Stopper for the small water tank of a mist-blowing drone, pulled out and pushed back by hand at every filling. Heights are from the outer pad around the filler.

- Pad: 11.4 mm across, at height 0. The neck's rim lies 0.2 mm below it.
- Neck bore: about 6 mm, running down to the tank's inner roof at −5.5 mm. Below that the tank is open.
- It must stay in through flight and vibration, yet come out with two fingers.
- Water mustn't run out when the drone tilts, but air has to get in as the mist uses the 5 g of water.
- Clean water, sun, and temperatures of a summer day.
- One per drone, 50,000 drones a year.

Because it has to seal, snap and be pulled again and again, I make it of one soft piece: EPDM, which stands water and sun. It is compression moulded, and the rubber gives enough to come off the undercuts.

The plug is 5.8 mm across, loose in the bore. A ring 6.5 mm across, some 2 mm down, is squeezed by about 0.5 mm and seals. Under the tank's roof a barb swells to 6.6 mm and holds the cap in. The plug is hollow, so ring and barb can yield inward on the way through.

A 12 mm flange rests on the pad. Two wings, 15 mm from tip to tip and 4.2 mm wide, stand out over its edge for the fingers.

A 0.8 mm hole through the middle lets air in as the water goes. It is too fine for water to run out freely.

The part in FreeCAD (millimetres):

```python
"""Filler cap."""

import math
import FreeCAD as App
import Part
from FreeCAD import Vector

FILLER_Z = 58.7
FILLER_FLANGE = 1.4
NECK_BORE = 6
VENT_D = 0.8
TANK_TOP = 54.7


def tan(degrees):
    return math.tan(math.radians(degrees))


def rect(x0, x1, y0, y1, z, r=0):
    return [(Vector(x, y, z), r) for x, y in ((x0, y0), (x1, y0), (x1, y1), (x0, y1))]


def outline(points):
    """A closed wire through corners (position, radius)."""
    spots = [p[0] for p in points]
    corners = []
    for k, (corner, r) in enumerate(points):
        if not r:
            corners.append([corner])
            continue
        a = (corner - spots[k - 1]).normalize()
        b = (spots[(k + 1) % len(spots)] - corner).normalize()
        half = a.getAngle(b) / 2
        inward = (b - a).normalize()
        corners.append([corner - a * (r * math.tan(half)),
                        corner + inward * (r * (1 / math.cos(half) - 1)),
                        corner + b * (r * math.tan(half))])
    edges = []
    for c, after in zip(corners, corners[1:] + corners[:1]):
        if len(c) == 3:
            edges.append(Part.Arc(*c).toShape())
        edges.append(Part.LineSegment(c[-1], after[0]).toShape())
    return Part.Wire(edges)


def drafted(x0, x1, y0, y1, r, z0, z1, draft):
    """A rounded rectangle drawn from z0 to z1, narrowing on the way."""
    d = abs(z1 - z0) * tan(draft)
    return Part.makeLoft([outline(rect(x0, x1, y0, y1, z0, r)),
                          outline(rect(x0 + d, x1 - d, y0 + d, y1 - d, z1, r - d))], True, True)


def bore(x, y, d, z0, z1):
    return Part.makeCylinder(d / 2, z1 - z0, Vector(x, y, z0))


def turned(profile):
    """A profile of (radius, z) turned about an upright axis."""
    points = [(Vector(p[0], 0, p[1]), p[2] if len(p) > 2 else 0) for p in profile]
    return Part.Face(outline(points)).revolve(Vector(0, 0, 0), Vector(0, 0, 1), 360)


r, roof = NECK_BORE / 2 - 0.1, TANK_TOP - 1.7 - FILLER_Z
plug = [(1.6, 0.9), (1.8, roof - 1.4), (r - 0.3, roof - 1.4), (r + 0.4, roof - 0.5), (r + 0.4, roof - 0.25), (r, roof + 0.1),  # barb under the tank's roof
        (r, -3), (r + 0.35, -2.5), (r + 0.35, -2), (r, -1.5), (r, 0)]  # sealing ring
cap = turned([(0, 0.9), *plug, (6, 0), (6.1, FILLER_FLANGE), (5.2, FILLER_FLANGE + 0.5), (4.7, 3.4, 0.5), (3.5, 3.4), (3.2, 2.5), (0, 2.5)])
cap = cap.fuse(drafted(-7.5, 7.5, -2.1, 2.1, 1.6, FILLER_FLANGE, 2.9, draft=5).cut(bore(0, 0, 8, 0, 5))).removeSplitter()
cap = cap.cut(bore(0, 0, VENT_D, 0, 3))  # air comes in as the water goes; too fine for water to run out

result = cap.removeSplitter()
Part.show(result)
```
